- Runs from front to rear in the lower layer of a sink bottom grid, and ties the upper wires to the frame.
- Datum: the middle of the grid. It is welded on top of two 5 mm round rails with centre lines at y = ±177 mm. Nothing may stick out past the rails' outer edges at ±179.5 mm.
- Upper wires, 3 mm thick, are resistance welded across its top at eleven places between y = -160 and 140 mm. They must all lie level.
- Bending moment, after its neighbours have taken their share: up to 900 N·mm. It must spring back.
- Wet, with detergents, fat and boiling water; hands and cloths pass over the ends.
- 200,000 a year.

Both rails are at one height and the upper wires must lie level, so this is a straight wire with no bends. It is straightened from coil, cut and chamfered.

Cold-drawn 304 stainless resists the wet and welds well to stainless neighbours. At 3 mm diameter the worst moment gives 900/2.65 = 340 MPa, against a yield of 600 MPa. A 2.5 mm wire would reach 587 MPa, which leaves almost nothing for a harder push.

The length is 358 mm. Each end runs 2 mm past the middle of its rail, so the whole weld has wire above it, and stops 0.5 mm inside the rail's outer edge. A chamfer of 0.5 mm takes the sharp edge off both ends.

The part in CadQuery (millimetres):

```python
"""Cross wire."""

import cadquery as cq

WIRE_D = 3  # mesh
OVERHANG = 2  # of a wire's end past the middle of its rail: over the whole weld, inside the rail's edge
END_CHAMFER = 0.5  # against snags; the maker trims and smooths the ends after welding
WIDTH = 354
RAIL_Y = WIDTH / 2
END_Y = RAIL_Y + OVERHANG

result = (
    cq.Workplane("XZ")
    .workplane(offset=-END_Y)
    .circle(WIRE_D / 2)
    .extrude(2 * END_Y)
    .edges("%CIRCLE")
    .chamfer(END_CHAMFER)
)
```
